Three circuit boards of a battery-driven unit have to come out together for service, still mounted. This side wall carries them. Datum: its lower front corner; distances along and up, in mm.

- It closes a side 98 high between floor and lid, and 145 long.
- Bulkheads with M3 threads lie behind it at 5, 45 and 140 along, at heights of 15 and 83.
- Controller board, 74 x 50, centred at (92, 72), with 3.2 mm holes on a 67 x 43 pattern.
- Two motor driver boards, 42 x 30, centred at (71, 16.5) and (114, 16.5), with holes on a 35 x 23 pattern.
- The drivers give off heat. The opposite wall has openings near its top.
- Dry rooms, but fingers must not reach the boards.
- 20 a year.

A flat wall that carries the boards on spacers comes off as one tray, so no board needs its own bracket. It is cut by laser from 3 mm acrylic, which also insulates, with six holes for the bulkheads and twelve for the boards, all 3.4 mm.

Cool air has to enter low, as the opposite wall lets it out at the top. Between the drivers' upper edges, at 31.5 mm, and the controller's lower edge, at 47 mm, there is a free band of 15.5 mm. Six upright slots, 14 mm high, fit into it and stay clear of both. They stand at 10 mm pitch above the drivers. A width of 3 mm keeps fingers out. The slots are open to splashes, which is acceptable only because the unit stays dry.

The part in build123d (millimetres):

```python
"""Board wall. x runs along it and y up; its lower front corner is at (-2, 6)."""

from build123d import *

INNER_HEIGHT = 98
CASE_LENGTH = 141
EAVES = 2  # the skins stand past the end plates, for an edge round their screws
SKIN_T, BULKHEAD_T = 3, 6
FOOT_H = 3
FLOOR_Z = FOOT_H + SKIN_T
BAY = 34  # between the first two bulkheads
DECK_Y = BULKHEAD_T + BAY
BULKHEAD_Y = (BULKHEAD_T / 2, DECK_Y + BULKHEAD_T / 2, CASE_LENGTH - BULKHEAD_T / 2)
EDGE_SCREW_Z = (15, 83)
M3_CLEAR = 3.4
WIRE_Z = (16.5, 29.5)
NOTCH_WIDTH = 5.6  # for the opposite wall; this one has no notches
CONTROLLER, CONTROLLER_AT = (74, 50), (90, 78)
DRIVER, DRIVER_AT = (42, 30), {"Flexor": (112, 22.5), "Extensor": (69, 22.5)}
BOARD_MARGIN = 3.5


def board_holes(size):
    return [(sx * (size[0] / 2 - BOARD_MARGIN), sy * (size[1] / 2 - BOARD_MARGIN)) for sx in (-1, 1) for sy in (-1, 1)]


BOARDS = [(CONTROLLER, CONTROLLER_AT), *[(DRIVER, at) for at in DRIVER_AT.values()]]
STANDOFFS = [(y + u, z + v) for size, (y, z) in BOARDS for u, v in board_holes(size)]
SIDE_SCREWS = [(y, FLOOR_Z + z) for y in BULKHEAD_Y for z in EDGE_SCREW_Z]
VENTS = [(65 + 10 * k, 93) for k in range(6)]


def side_outline(holes, slots, notches=()):
    with BuildSketch() as outline:
        with Locations((CASE_LENGTH / 2, FLOOR_Z + INNER_HEIGHT / 2)):
            Rectangle(CASE_LENGTH + 2 * EAVES, INNER_HEIGHT)
        for at, d in [*[(at, M3_CLEAR) for at in SIDE_SCREWS], *holes]:
            with Locations(at):
                Circle(d / 2, mode=Mode.SUBTRACT)
        for at in slots:
            with Locations(at):
                SlotOverall(14, 3, rotation=90, mode=Mode.SUBTRACT)
        for z in notches:  # none in this wall
            with Locations((0, z)):
                SlotCenterToCenter(2 * (DECK_Y - WIRE_Z[0]), NOTCH_WIDTH, mode=Mode.SUBTRACT)
    return outline.sketch


outline = side_outline([(at, M3_CLEAR) for at in STANDOFFS], [(y, DRIVER_AT["Flexor"][1] + 23) for y, _ in VENTS])

with BuildPart() as plate:
    extrude(outline, SKIN_T, dir=(0, 0, 1))

result = plate.part
```
